For the motors of a racing quadcopter, 1,200 shafts a year are needed, each joining a propeller to its rotor at 28,000 rpm. Heights are from the motor's mounting face. Two ball bearings with 4 mm bores, 4 mm wide, have their lower faces at 2.2 and 10.7 mm; their inner rings are 5.6 mm across. The rotor's aluminium hub has a 5.5 mm bore and lies between 16.5 and 19.5 mm. On it sits a propeller hub 7 mm high, clamped by an M5 x 0.8 nut 6 mm high. The shaft carries 0.115 N m, a 12 N upward pull and side knocks of 55 N at 23 mm. It must be held from below, through a 7 mm hole, and come out of the bearings for repair. The machine lands on damp grass.

The worst load is the side knock, which bends the 4 mm journal at the upper bearing: 55 x 10.3 = 567 N mm on 6.2 mm³, or 91 MPa. Stainless steel 420, turned, hardened and then ground on the journal, takes this with a wide margin and resists rust on damp grass.

The journal is 3.99 mm, so it slides out of the bearings. Above it a 5.4 mm shoulder touches only the inner ring. A 7.8 mm collar then bears on the hub from below and takes the nut's pull, so the 5.51 mm press seat doesn't have to. The M5 end stands 15 mm above the hub, 2 mm more than propeller and nut need.

An M2.5 thread in the lower end takes a retaining screw. The shaft ends 0.8 mm below the lower bearing, which leaves room for a soft ring to take up end float. A 2.5 mm bore, 12 mm deep from the top, saves about 0.5 g.

CAD program (FreeCAD, mm):

```python
"""Motor shaft. z = 0 is its lower end, 1.4 mm above the motor's mounting face.

Its knurled seat, drawn plain, is pressed into the rotor's hub (CAP in the names below) from below; the collar squares it, and takes the pull of the propeller's nut.
"""

import FreeCAD as App
import Part
from FreeCAD import Vector

BEARING_BORE = 4
LOWER_BEARING_Z = 2.2
STATOR_H = 6.5
STATOR_Z = 8.2
PRESS = 0.01
LEAD_IN = 0.3
TUBE_TOP = STATOR_Z + STATOR_H
SEAM_Z = 16
SEAM_BREAK = 0.2
CAP_H = 3.5
CAP_CEILING = 0.5
CAP_BORE = 5.5
END_GAP = 0.8
JOURNAL_PLAY = 0.01
SHAFT_Z = LOWER_BEARING_Z - END_GAP
SHOULDER_D, SHOULDER_H, COLLAR_D = 5.4, 0.5, 7.8
PROP_D = 5
PROP_L = 15
SHAFT_BORE, SHAFT_BORE_L = 2.5, 12
END_SCREW = 2.5
END_THREAD = 5


def turned(profile):
    """The half section of a round piece, from (radius, height) corners, to be revolved about z."""
    points = [Vector(r, 0, z) for r, z in profile]
    return Part.Face(Part.makePolygon(points + points[:1]))


JOURNAL_L = TUBE_TOP - SHAFT_Z
COLLAR_TOP = SEAM_Z + CAP_CEILING - SHAFT_Z
SEAT_TOP = SEAM_Z + CAP_H - SHAFT_Z
SHAFT_L = SEAT_TOP + PROP_L
END_DRILL, END_DRILL_L = END_SCREW - 0.45, END_THREAD + 1.5

journal, seat, prop = (BEARING_BORE - JOURNAL_PLAY) / 2, (CAP_BORE + PRESS) / 2, PROP_D / 2
shaft = turned([(0, 0), (journal - SEAM_BREAK, 0), (journal, SEAM_BREAK), (journal, JOURNAL_L), (SHOULDER_D / 2, JOURNAL_L),
                (SHOULDER_D / 2, JOURNAL_L + SHOULDER_H), (COLLAR_D / 2, JOURNAL_L + SHOULDER_H), (COLLAR_D / 2, COLLAR_TOP), (seat, COLLAR_TOP),
                (seat, SEAT_TOP - LEAD_IN), (prop, SEAT_TOP), (prop, SHAFT_L - 0.5), (prop - 0.5, SHAFT_L), (0, SHAFT_L)])
shaft = shaft.revolve(Vector(0, 0, 0), Vector(0, 0, 1), 360)
shaft = shaft.cut(Part.makeCylinder(SHAFT_BORE / 2, SHAFT_BORE_L, Vector(0, 0, SHAFT_L - SHAFT_BORE_L)))
shaft = shaft.cut(Part.makeCylinder(END_SCREW / 2, END_THREAD))
shaft = shaft.cut(Part.makeCylinder(END_DRILL / 2, END_DRILL_L))

result = shaft
Part.show(result)
```
